On a lift carriage, a stiffening plate is fixed along the right face of a fixed mast and reaches back past a moving slide. Something has to hold the plate away from that slide.

Datum: the mast's right face, on its vertical centre line, at the carriage's mid-height. The mast is 80 mm wide, with T-slots 20 mm to each side. The plate has 9 mm holes over these slots at heights of -230, -190, +50 and +90, and spans from -250 to +110. The slide's face is flush with the mast's. Two air tubes run up it and stand out 10.1 mm; they need a few millimetres of air.

In a stop impact one M8 screw may pull with about 5 kN, an estimate. The joint must stay stiff, as any give here is felt at the handle below. One per machine, 30 a year.

A full-length solid packer keeps the joint stiff, where separate spacers at the screws would leave the plate free to bend between them. It is sawn from 70 x 15 flat bar in 6061, drilled, and anodised.

The thickness follows from the tubes: they stand out 10.1 mm, so 15 mm leaves 4.9 mm between them and the plate.

The packer is 360 mm tall, the same as the plate, so it supports the plate over its whole height. At 70 mm wide it stays 5 mm inside each edge of the mast, clear of whatever passes beside it, and still has 15 mm from hole centre to edge.

Eight 9 mm holes match the plate's, in pairs near the top and bottom, where the mast's bending moment pulls hardest. The screws pass through plate and packer into the mast's slots and clamp all three as one. Its sawn edges are broken.

CAD program (build123d, mm):

```python
"""Mast tie packer. x runs back toward the slide, y up from the carriage's mid-height and z out from the mast's right face; the mast's centre line is at x = -70."""

from build123d import *

CLEAR = {4: 4.5, 5: 5.5, 6: 6.6, 8: 9, 10: 11, 12: 13.5, 20: 22}
CELL = 40
SLOT_PAIR = (-CELL / 2, CELL / 2)
MAST_Y = -70
STEM_ZS = (-250, 110)
TIE_PACKER_W = 70
TIE_PACKER_T = 15
MAST_SIDE_HOLES = [(MAST_Y + y, z) for y in SLOT_PAIR for z in (-230, -190, 50, 90)]


def panel(x0, x1, y0, y1, r=0, mode=Mode.ADD):
    with Locations(((x0 + x1) / 2, (y0 + y1) / 2)):
        RectangleRounded(abs(x1 - x0), abs(y1 - y0), r, mode=mode) if r else Rectangle(abs(x1 - x0), abs(y1 - y0), mode=mode)


def holes(d, points):
    with Locations(*points):
        Circle(d / 2, mode=Mode.SUBTRACT)


with BuildPart() as packer:
    with BuildSketch():
        panel(MAST_Y - TIE_PACKER_W / 2, MAST_Y + TIE_PACKER_W / 2, *STEM_ZS)
        holes(CLEAR[8], MAST_SIDE_HOLES)
    extrude(amount=TIE_PACKER_T)

result = packer.part
```
